- Joins a robot's forearm to its tool drive. A rod keeps it level.
- Datum: pivot axis and mid-plane; x forward, z up, y to the far side.
- Forearm tip: Ø58 mm, from y −28 to 30. Ø25 mm pin, in a Ø31 mm sleeve on the near side. The pin clamps the inner rings of the tip's bearings between that sleeve and a Ø31 mm ring, which bears on the housing at y 32. Ø48 mm caps bear on the housing at y 54 and on the sleeve at −54.5.
- Tool axis: vertical, at x = 108. Motor on top, face at z = 22: 60 mm square, 172 mm high, Ø50 pilot, four M5 on Ø70. Reducer below, face at z = −20: Ø90 spigot 10 mm long, ten M4 on Ø107.
- Rod eye: x = 113, z = 102, mid-plane y = −100. M16 screw; mounting face at y = −86, with a Ø21.9 mm spacer sunk 4 mm into it. Pull 1 kN.
- Far side, y = 59.8: two M4 at x = 108, z = 2 and 16. Front, x = 167: two M3 at z = −5 and −14.
- Payload 300 N with acceleration.
- Motor leads enter from the far side.
- 300 a year.

The part sits at the arm's end, so it should be light, yet it ties together a pivot, a drive and a rod in three directions. A sand casting in A356 does that in one piece.

A fork with a 64 mm gap takes the forearm's tip with 2 mm of room on the far side and 4 mm on the near one. Its ears are 22 mm thick. The near one is bored Ø31 mm for the sleeve, the far one Ø25 mm for the pin.

Ahead of it, a solid deck between z = −20 and 22 holds the reducer's spigot below and the motor's pilot above, on one axis.

The rod pulls high up and well out to the near side, so a wall rises there beside the motor, 14 mm thick at its foot and 10 mm at its top. The rod's boss stands on it with a 10 mm gusset beneath. The far side stays open, which lets the leads in and saves weight. Flats milled on the rounded nose take the two small brackets.

The model, in CadQuery:

```python
"""Wrist housing."""

import math
import cadquery as cq


def polar(radius, angle, about=(0, 0)):
    return about[0] + radius * math.cos(math.radians(angle)), about[1] + radius * math.sin(math.radians(angle))


def circle_of(count, radius, first=0):
    return [polar(radius, first + 360 * k / count) for k in range(count)]


WRIST_REACH = 108
FRONT_LEG, FRONT_ANGLE = 152, 42
FRONT_TIP = polar(FRONT_LEG, FRONT_ANGLE)
UPPER_ROD_DEPTH = 100
DRAFT, STOCK, LEAD = 1.5, 3, 0.5
PITCH = {3: 0.5, 4: 0.7, 5: 0.8, 6: 1, 8: 1.25, 10: 1.5, 12: 1.75, 16: 2, 20: 2.5, 24: 3}
TAP_DRILL = {3: 2.5, 4: 3.3, 5: 4.2, 6: 5, 8: 6.8, 10: 8.5, 12: 10.2, 16: 14, 20: 17.5, 24: 21}
POINT = 140
JIG_POINT = 118
GATE_FLAT = 0.7  # a gate on a round side is milled off this deep
MOTOR_CORNER, MOTOR_PILOT, MOTOR_CIRCLE = 80, 50, 70
BALL_WIDTH = 21
ROD_SPACER = 3.5
SPACER_SEAT, ROD_SCREW_THREAD = (22, 4), 28.5  # each spacer sits in a counterbore
PIN_SEAT = BALL_WIDTH / 2 + ROD_SPACER  # from a rod's plane to the boss that carries its screw
WRIST_R, WRIST_HALF, WRIST_BODY, WRIST_WALL = 60, 55, (-20, 22), 12
EAR_R, EAR_GAP = 24, 32
WRIST_BEARING = (25, 42, 13)
SLEEVE_D = 31  # slides in the near ear, so that the pin clamps the inner rings against the far one
WRIST_CAP = (48, 6)
WAVE_SPIGOT_D, WAVE_SPIGOT = 90, 10
WAVE_HOLES = circle_of(10, 53.5, 18)
WRIST_MOTOR_HOLES = circle_of(4, MOTOR_CIRCLE / 2, 45)
POINTER_SEAT = 59
POINTER_SCREWS = (-5, -14)
LEAD_POST_SCREWS = [(WRIST_REACH, 2), (WRIST_REACH, 16)]


def turned(profile):
    """The solid that a closed (radius, z) profile sweeps about z."""
    return cq.Workplane("XZ").polyline(profile).close().revolve(360, (0, 0), (0, 1))


def drill_point(d, angle=POINT):
    return d / 2 / math.tan(math.radians(angle / 2))


def drill_depth(size, depth):
    """How far the tap drill's full diameter goes for a blind thread."""
    return depth + 3 * PITCH[size]


def tapped(size, depth, angle=POINT):
    """A blind tapped hole, its mouth at the origin."""
    core, end = TAP_DRILL[size] / 2, drill_depth(size, depth)
    return turned([(0, 0), (size / 2, 0), (size / 2, -depth), (core, -depth), (core, -end), (0, -end - drill_point(2 * core, angle))])


def bored(d, depth, lead=LEAD):
    """A flat-bottomed bore with a lead-in, its mouth at the origin."""
    return turned([(0, 0), (d / 2 + lead, 0), (d / 2, -lead), (d / 2, -depth), (0, -depth)])


def disc(r, z0, z1):
    return cq.Workplane("XY", origin=(0, 0, z0)).circle(r).extrude(z1 - z0)


def rod_seat():
    """The counterbore for a rod's spacer, and the thread for its screw."""
    return disc(SPACER_SEAT[0] / 2, 0, -SPACER_SEAT[1]).union(tapped(16, ROD_SCREW_THREAD))


def placed(plane, points, tool):
    """The tool at each point of the plane."""
    return cq.Workplane(plane).pushPoints(points).eachpoint(lambda loc: tool.val().moved(loc), True)


def drafted(outline, height):
    """A flat outline drawn up from z = 0."""
    return cq.Workplane("XY").placeSketch(outline).extrude(height, taper=DRAFT)


def pad(r, root, top, at=(0, 0), angle=3):
    """A round boss of radius r at its top, which widens toward its root."""
    wide = r + abs(top - root) * math.tan(math.radians(angle))
    return turned([(0, root), (wide, root), (r, top), (0, top)]).translate((*at, 0))


def flank(side, away):
    """A plane so far out on the near (-1) or the far side (1); its y points up."""
    return cq.Plane(origin=(0, side * away, 0), xDir=(-side, 0, 0), normal=(0, side, 0))


WRIST_EYE_SEAT = UPPER_ROD_DEPTH - PIN_SEAT
NOSE, POINTER_TOP = (WRIST_REACH, 0), POINTER_SCREWS[0] + 5
LEAD_POST_SEAT, LEAD_POST_THREAD = WRIST_R + 0.5 - GATE_FLAT, 11


def wrist_plan(inset):
    length = WRIST_REACH + 40
    return (
        cq.Sketch()
        .push([NOSE])
        .circle(WRIST_R + 0.5 - inset)
        .push([(WRIST_REACH - length / 2, 0)])
        .rect(length, 2 * (WRIST_HALF + 1 - inset))
        .clean()
    )


def wrist_room():
    """Room for the motor, open on the far side."""
    room = wrist_plan(WRIST_WALL).push([(100, 62)]).rect(300, 100).clean()
    return drafted(room, 130 - WRIST_BODY[1] - 2).mirror("XY").translate((0, 0, 130))


def wrist_body():
    """Nose, ears and the high wall on the rods' side."""
    low = WRIST_BODY[0]
    plan = wrist_plan(0)
    body = drafted(plan, 125).union(drafted(plan, 30).mirror("XY"))
    ear = polar(EAR_R, 100)
    side_view = (
        cq.Workplane("XZ", origin=(0, 70, 0))
        .moveTo(*ear)
        .threePointArc((-EAR_R, 0), polar(EAR_R, -80))
        .lineTo(30, low - 2)
        .lineTo(WRIST_REACH + 70, low - 2)
        .lineTo(WRIST_REACH + 70, 68)
        .spline([(WRIST_REACH + 42, 89), (WRIST_REACH + 20, 101), (WRIST_REACH, 104), (92, 98)], includeCurrent=True)
        .spline([(72, 80), (39, 49), (16, 30), ear], includeCurrent=True)
        .close()
        .extrude(140)
    )
    body = body.intersect(side_view)
    sink = (  # the wall sinks round the nose
        cq.Workplane("YZ", origin=(WRIST_REACH + 5, 0, 0))
        .polyline([(14, 26), (20, 26), (20, 120), (-68, 120)])
        .close()
        .extrude(70)
    )
    body = body.cut(sink)
    gap = (
        cq.Sketch()
        .push([(WRIST_REACH - WRIST_R - 2 - 120 / 2, 0)])
        .rect(120, 2 * EAR_GAP - 3)
        .reset()
        .vertices()
        .fillet(8)
    )
    opening = drafted(gap, 30).translate((0, 0, -30))
    return (
        body.cut(opening)
        .cut(opening.mirror("XY"))
        .cut(pad(36, low - 3, 0, NOSE, angle=5))
        .cut(pad(MOTOR_PILOT / 2 - STOCK, WRIST_BODY[1] + 3, 0, NOSE))
    )


def wrist_casting():
    boss = placed(cq.Plane.named("XZ"), [FRONT_TIP], pad(16, WRIST_HALF - 12, WRIST_EYE_SEAT + 2, angle=2))
    gusset = (  # under the rod's boss
        cq.Workplane("YZ", origin=(WRIST_REACH - 5, 0, 0))
        .polyline([
            (-WRIST_HALF + 1, WRIST_BODY[0] + 3),
            (-WRIST_R - 4, WRIST_BODY[0] + 3),
            (6 - WRIST_EYE_SEAT, FRONT_TIP[1] - 10),
            (-WRIST_HALF + 8, FRONT_TIP[1] - 10),
        ])
        .close()
        .extrude(10)
        .faces("<Y")
        .edges("not |X")
        .fillet(4)
    )
    return wrist_body().union(boss).union(gusset).cut(wrist_room())


low, deck = WRIST_BODY
housing = wrist_casting()

lead_post = flank(1, LEAD_POST_SEAT)
housing = housing.cut(cq.Workplane(lead_post).rect(400, 400).extrude(10))
housing = housing.cut(placed(lead_post, [(-x, z) for x, z in LEAD_POST_SCREWS], tapped(4, LEAD_POST_THREAD)))

under = cq.Plane(origin=(*NOSE, low), xDir=(1, 0, 0), normal=(0, 0, -1))
housing = housing.cut(placed(under, [(0, 0)], disc(WRIST_R + 2, 0, 3).union(bored(WAVE_SPIGOT_D, WAVE_SPIGOT + 1))))
housing = housing.cut(placed(under, WAVE_HOLES, tapped(4, 10)))

seat = cq.Plane.named("XY", origin=(*NOSE, deck))
housing = housing.cut(placed(seat, [(0, 0)], disc(MOTOR_CORNER / 2 + 0.5, 0, 3).union(disc(MOTOR_PILOT / 2, 0, low - deck))))
housing = housing.cut(placed(seat, WRIST_MOTOR_HOLES, tapped(5, 11, JIG_POINT)))

slot = cq.Workplane("XY").box(120, 2 * EAR_GAP, 60).edges("|Z").fillet(10)
housing = housing.cut(slot.translate((WRIST_REACH - WRIST_R - 8 - 120 / 2, 0, 0)))

for side, bore in ((-1, SLEEVE_D), (1, WRIST_BEARING[0])):
    ear_bore = disc(WRIST_CAP[0] / 2 + 1, 0, 4).union(bored(bore, WRIST_HALF))
    housing = housing.cut(placed(flank(side, WRIST_HALF - 1), [(0, 0)], ear_bore))

rod_plane = cq.Plane.named("XZ", origin=(0, -WRIST_EYE_SEAT, 0))
housing = housing.cut(placed(rod_plane, [FRONT_TIP], disc(19, 0, 3).union(rod_seat())))

pointer = cq.Plane.named("YZ", origin=(WRIST_REACH + POINTER_SEAT, 0, 0))
housing = housing.cut(cq.Workplane(pointer).center(0, POINTER_TOP + 1 - 40 / 2).rect(40, 40).extrude(3))
housing = housing.cut(placed(pointer, [(0, z) for z in POINTER_SCREWS], tapped(3, 7, JIG_POINT)))

result = housing
```
